Six of these hold the upper deck of a small drone 37 mm above its main floor, which makes 6,000 a year. Both floors are 1.5 mm laminate sheet; an M3 screw enters each end on the axis, reaching 4.5 to 5 mm in, and is tightened to 0.5 N m. A propeller tip sweeps past 8.8 mm from the axis of the nearest post, and the craft lands on damp grass.

Tightening loads the post far more than the deck does: 0.5 N m on an M3 screw pulls about 0.5 / (0.2 × 0.003) = 830 N. That presses the post's end into laminate. A 5 mm post with its 0.2 mm chamfer and 3.2 mm thread mouth has 8.6 mm² of face, so about 97 MPa, still to be tested on the sheet. A 4 mm post would have 2.1 mm² and press at almost 400 MPa. At 5 mm the propeller still clears by 6.3 mm.

6061-T6 bar is light, turns cleanly and holds a thread. The wall round the thread sees 830 / 12.6 = 66 MPa.

Each end is threaded 8 mm deep, which takes either screw, and drilled to 11 mm so that the tap has room to run out. Both ends are alike, so the post can't be fitted upside down. It is anodised against the damp.

CAD program (build123d, mm):

```python
"""Post."""

from build123d import *

POST_L = 37
POST_D, POST_CHAMFER, POST_MOUTH_D = 5, 0.2, 3.2
POST_THREAD, POST_PITCH, POST_TAP_DEPTH, POST_DRILL_DEPTH = 3, 0.5, 8, 11  # depths

with BuildPart() as part:
    Cylinder(POST_D / 2, POST_L, align=(Align.CENTER, Align.CENTER, Align.MIN))
    chamfer(part.edges().filter_by(GeomType.CIRCLE), POST_CHAMFER)
    with Locations(Pos(0, 0, POST_L), Rot(180, 0, 0)):
        CounterSinkHole(POST_THREAD / 2, POST_MOUTH_D / 2, POST_TAP_DEPTH, counter_sink_angle=90)
        Hole((POST_THREAD - POST_PITCH) / 2, POST_DRILL_DEPTH)

result = part.part
```
